Behind a robot's main brush, dirt is thrown rearward. Design the soft lip that stops it at the floor and sends it up again. x left, y rear, z up from the floor, in mm.

- Brush: axis y 8, z 19; bristles reach radius 19.4.
- Guard bar above: underside at z 7.3, front edge at y 26. Four bosses stand down from it, 4.4 across and 0.8 high, at y 29.5 and x −71.5, −26.5, 18.5 and 63.5.
- A stiff strip is screwed up against those bosses and clamps the lip.
- Runners close the mouth's ends at x −81 and 73.

The robot drives toward −y over hard floor, joints and rugs, and also backs up. Floors are gritty and sometimes damp. Volume: 100,000 a year.

The lip should nearly touch the floor yet yield to every joint, so it is injection moulded in TPE.

The blade leans forward, from y 25 at the bar to y 21 at the tip, and makes a ramp for what the brush throws back. Its tip stands 0.1 mm off the floor. Its slope is 8.2 mm long under a bar 7.3 mm high, so it has to bend to fold back under an obstacle. It therefore thins from about 1.3 mm at the root to 0.7 at the tip. The bristles clear the root by about 1.2 mm.

The clamped flange is 1 mm thick, while the bosses are 0.8 high. The strip thus squeezes it by a fifth and stops hard on the bosses, whatever the screws' torque. Holes of 4.6 mm pass the bosses and keep the lip from creeping out.

At 153 mm long it leaves 0.5 mm to each runner.

The model, in build123d:

```python
"""Guard lip. Its blade leans forward onto the floor, and leads up what the roller throws back."""

from build123d import *

DRAFT = 0.6  # degrees
ROLLER_X = -4
MOUTH_X, MOUTH_Y = (-81, 73), (-9, 25.5)
BAR_LOW = 7.3
LIP_T = 1
LIP_BOSS = 4.4
LIP_TIP = (21, 0.1)
LIP_ROOT = MOUTH_Y[1] - 0.5
LIP_SEAT = BAR_LOW - 0.8 * LIP_T  # bosses let the strip squeeze the lip by a fifth
LIP_SCREWS = [(ROLLER_X + k * 45, 29.5) for k in (-1.5, -0.5, 0.5, 1.5)]


def disc(at, d):
    return Face(Wire.make_circle(d / 2, Plane((*at, 0))))


def outline(points, r=0):
    face = Face(Wire.make_polygon([(*p, 0) for p in points]))
    return face.fillet_2d(r, face.vertices()) if r else face


def rect(x0, x1, y0, y1, r=0):
    (x0, x1), (y0, y1) = sorted((x0, x1)), sorted((y0, y1))
    return outline([(x0, y0), (x1, y0), (x1, y1), (x0, y1)], r)


def prism(face, z0, z1, draft=DRAFT, on=Plane.XY):
    """The outline at z0, drawn to z1; it narrows on the way by the draft."""
    solid = Solid.extrude(face.moved(Pos(0, 0, z0)), (0, 0, z1 - z0))
    if draft:
        walls = [f for f in solid.faces() if abs(f.normal_at().Z) < 0.5]
        solid = solid.draft(walls, Plane((0, 0, z0), z_dir=(0, 0, z1 - z0)), draft)
    return solid.moved(on.location)


def pad(faces, z0, z1, draft=DRAFT, on=Plane.XY, mode=Mode.ADD):
    add([prism(f, z0, z1, draft, on) for f in (faces if isinstance(faces, list) else [faces])], mode=mode)


def pocket(faces, z0, z1, draft=DRAFT, on=Plane.XY):
    pad(faces, z0, z1, draft, on, Mode.SUBTRACT)


def holes(places, d, z0, z1, on=Plane.XY):
    pocket([disc(p, d) for p in places], z0, z1, 0, on)


ALONG_X = Plane.YZ  # outlines in (y, z), depths in x
FAR = 200

(tip_y, tip_z), root, back = LIP_TIP, LIP_ROOT, LIP_SCREWS[0][1] + 4.6
section = outline([(tip_y, tip_z), (tip_y + 0.8, tip_z), (root + 0.9, BAR_LOW - LIP_T), (back, BAR_LOW - LIP_T), (back, BAR_LOW), (root, BAR_LOW)])
with BuildPart() as lip:
    add(prism(section, -FAR, FAR, 0, ALONG_X) & prism(rect(MOUTH_X[0] + 0.5, MOUTH_X[1] - 0.5, 0, FAR), BAR_LOW, 0))
    holes(LIP_SCREWS, LIP_BOSS + 0.2, LIP_SEAT - 1, BAR_LOW)

result = lip.part
```
